A light arm swings from a reducer in a robot's shoulder and moves two rods at its elbow. 900 a year; dry hall. Datum: shoulder axis and the arm's middle plane.

- Reducer output: face 20 mm from the middle plane, 80 mm across, with a 40 mm recess. Seven M6 threads and a 6 mm dowel share a 63 mm circle in eight equal steps, the dowel opposite the elbow.
- Elbow: 380 mm out. Two ball studs on one cross axis, ball centres 110 mm apart; each seats 25 mm behind its ball and has an M10 thread 19 mm long.
- A 6 mm setting pin passes through, 62 mm toward the elbow.
- Cable clips, M4, on the side away from the reducer: 55 mm out, 27 up; 225.5 out, 22 up.
- Base wall: 26 mm from the middle plane.
- Loads: 400 N m at the shoulder; 950 N from one rod alone, swung up to 43 degrees sideways.

400 N m at the shoulder is 1053 N at the elbow, and one rod pulling alone twists the arm with 950 x 0.055 = 52 N m. It must also be light.

It is sand cast in A356 and parted in its middle plane, with at least 1 degree of draft. It is 35 mm wide and tapers from a 46 mm radius at the hub to 14 mm at the elbow. Shallow pockets on both sides leave a 25 mm web, kept thick against side load and twist. 240 mm out the arm is 42 mm high: 1053 x 140/(25 x 42²/6) = 20 MPa in the web alone. A rod swung 43 degrees sideways adds 648 x 280/(68 x 25²/6) = 26 MPa, 100 mm out.

The hub face and its 39.96 mm spigot stand 2.5 and 7.5 mm above the 35 mm body, so the hub is cast with a pad on the reducer's side, and they are milled from it. Milling also adds counterbores for seven M6 screws, and the dowel hole. At the elbow a boss widens the arm to 60 mm, which puts both stud seats in place.

The part in build123d (millimetres):

```python
"""Upper arm."""

import functools
import math
from build123d import *

ARM_L = 380
DRAFT = 1  # of cast and moulded walls
LEAN = math.tan(math.radians(DRAFT))
OUTPUT_AT, OUTPUT_D, OUTPUT_BORE, OUTPUT_PCD = 20, 80, 40, 63  # ISO 9409-1-63
SPIGOT_PLAY = 0.04
ZERO_AT, ZERO_PIN = (-62, 0), 6  # a pin through arm and base wall holds the arm level while its encoder's zero is stored
ARM_W, HUB_R, TIP_R = 35, 46, 14
ARM_BACK_R, ARM_BELLY_R = 1200, 680
ARM_FLANGE, ARM_EDGE = 6, 1.5
ARM_WEB = 25  # thick against side load and twist
ARM_POCKETS = [(70, 218), (233, 346)]
HUB_BORE, HUB_SPIGOT, HUB_SINK = 28, 5, 7
CROSS_W, CROSS_D = 60, 21
CLIPS_AT = [(-55, 27), (-225.5, 22)]
STUD_THREAD = 10
STUD_L = 19
PITCH = {3: 0.5, 4: 0.7, 5: 0.8, 6: 1, 10: 1.5, 14: 2}
DOWEL_GRIP = {4: 0.01, 6: 0.02}
CLEAR = {3: 3.4, 4: 4.5, 5: 5.5, 6: 6.6}
UP = (Align.CENTER, Align.CENTER, Align.MIN)


def polar(radius, angle):
    return radius * math.cos(math.radians(angle)), radius * math.sin(math.radians(angle))


def ring(pcd, count, start=0):
    return [polar(pcd / 2, start + k * 360 / count) for k in range(count)]


HUB_DOWEL, *HUB_SCREWS = ring(OUTPUT_PCD, 8)


def turned(*points):
    """A solid of revolution about z from (radius, z) corners; a third number rounds that corner."""
    with BuildPart() as part:
        with BuildSketch(Plane.XZ) as half:
            with BuildLine():
                Polyline(*[p[:2] for p in points], close=True)
            make_face()
            for r, z, radius in (p for p in points if len(p) > 2):
                fillet(half.vertices().sort_by_distance((r, z, 0))[0], radius)
        revolve(axis=Axis.Z)
    return part.part


def drilled(d, depth):
    """The room of a drilled hole, from z = 0 down, with the point of a 140 degree drill."""
    return turned((0, 0), (d / 2, 0), (d / 2, -depth), (0, -depth - d / 2 * math.tan(math.radians(20))))


def tapped(d, depth, drill_depth=None):
    """The room of a tapped hole: the thread, and the core hole beyond it."""
    core, end = (d - PITCH[d]) / 2, drill_depth or depth + 3 * PITCH[d]
    return turned((0, 0), (d / 2, 0), (d / 2, -depth), (core, -depth), (core, -end), (0, -end - core * math.tan(math.radians(20))))


def arm_outline(inset=0):
    """Hub and tip, joined by an arched back and a hollow belly. The arm points to -x."""
    hub, tip = Vector(0, 0), Vector(-ARM_L, 0)
    touch = []
    for big, way in ((ARM_BACK_R, -1), (ARM_BELLY_R, 1)):
        a, b = big + way * HUB_R, big + way * TIP_R
        along = (a * a - b * b + ARM_L ** 2) / (2 * ARM_L)
        centre = Vector(-along, -math.sqrt(a * a - along * along))
        touch.append([end + (centre - end).normalized() * way * (r - inset) for end, r in ((hub, HUB_R), (tip, TIP_R))] + [centre + Vector(0, big + way * inset).rotate(Axis.Z, 5 * (way < 0))])
    (back_hub, back_tip, back), (belly_hub, belly_tip, belly) = touch
    with BuildSketch() as outline:
        with BuildLine():
            ThreePointArc(belly_hub, (HUB_R - inset, 0), back_hub)
            ThreePointArc(back_hub, back, back_tip)
            ThreePointArc(back_tip, (inset - ARM_L - TIP_R, 0), belly_tip)
            ThreePointArc(belly_tip, belly, belly_hub)
        make_face()
    return outline.sketch


@functools.cache
def arm_casting():
    """The arm's cast shape, parted in its middle plane, without the hub's pad and the stock for milling."""
    half = ARM_W / 2
    with BuildSketch() as pockets:
        for near, far in ARM_POCKETS:
            with Locations((-(near + far) / 2, 0)):
                Rectangle(far - near, 4 * HUB_R)
        add(arm_outline(ARM_FLANGE), mode=Mode.INTERSECT)
        fillet(pockets.vertices(), 6.5)
    with BuildPart() as side:
        extrude(arm_outline(), half, dir=(0, 0, 1), taper=DRAFT)
        for face in pockets.faces():
            with BuildPart(mode=Mode.SUBTRACT) as pocket:
                extrude(Pos(0, 0, half) * face, half - ARM_WEB / 2, dir=(0, 0, -1), taper=2 * DRAFT)
                fillet(pocket.edges().group_by(Axis.Z)[0], 3)
        fillet(side.edges().group_by(Axis.Z)[-1], ARM_EDGE)
        with Locations((-ARM_L, 0, half)):
            Cone(CROSS_D / 2 + 1, CROSS_D / 2, CROSS_W / 2 - half, align=UP)
        Cone(HUB_BORE / 2, HUB_BORE / 2 + half * 2 * LEAN, half, align=UP, mode=Mode.SUBTRACT)
        mirror(about=Plane.XY)
    return side.part


half = ARM_W / 2
with BuildPart() as arm:
    add(arm_casting())
    # Hub face and spigot for the reducer's output
    bore, spigot, end = HUB_BORE / 2 + half * 2 * LEAN, (OUTPUT_BORE - SPIGOT_PLAY) / 2, OUTPUT_AT + HUB_SPIGOT
    add(turned((bore, half), (OUTPUT_D / 2 + 1.5, half), (OUTPUT_D / 2, OUTPUT_AT), (spigot, OUTPUT_AT), (spigot, end - 0.5), (spigot - 0.5, end), (bore + 0.3, end)))
    with Locations(Plane.XY.offset(-half).rotated((180, 0, 0))), Locations(*HUB_SCREWS):
        CounterBoreHole(CLEAR[6] / 2, 11 / 2, HUB_SINK)
    with Locations((*HUB_DOWEL, OUTPUT_AT)):
        add(drilled(6 - DOWEL_GRIP[6], 10), mode=Mode.SUBTRACT)
    with Locations(ZERO_AT):
        Hole(ZERO_PIN / 2)
    for flip in (0, 180):
        with Locations(Rot(flip, 0, 0) * Pos(-ARM_L, 0, CROSS_W / 2)):
            add(tapped(STUD_THREAD, STUD_L + 3, CROSS_W / 2 + 1), mode=Mode.SUBTRACT)
    with Locations(*[Pos(x, y, -half) * Rot(180, 0, 0) for x, y in CLIPS_AT]):
        add(tapped(4, 9), mode=Mode.SUBTRACT)

result = arm.part
```
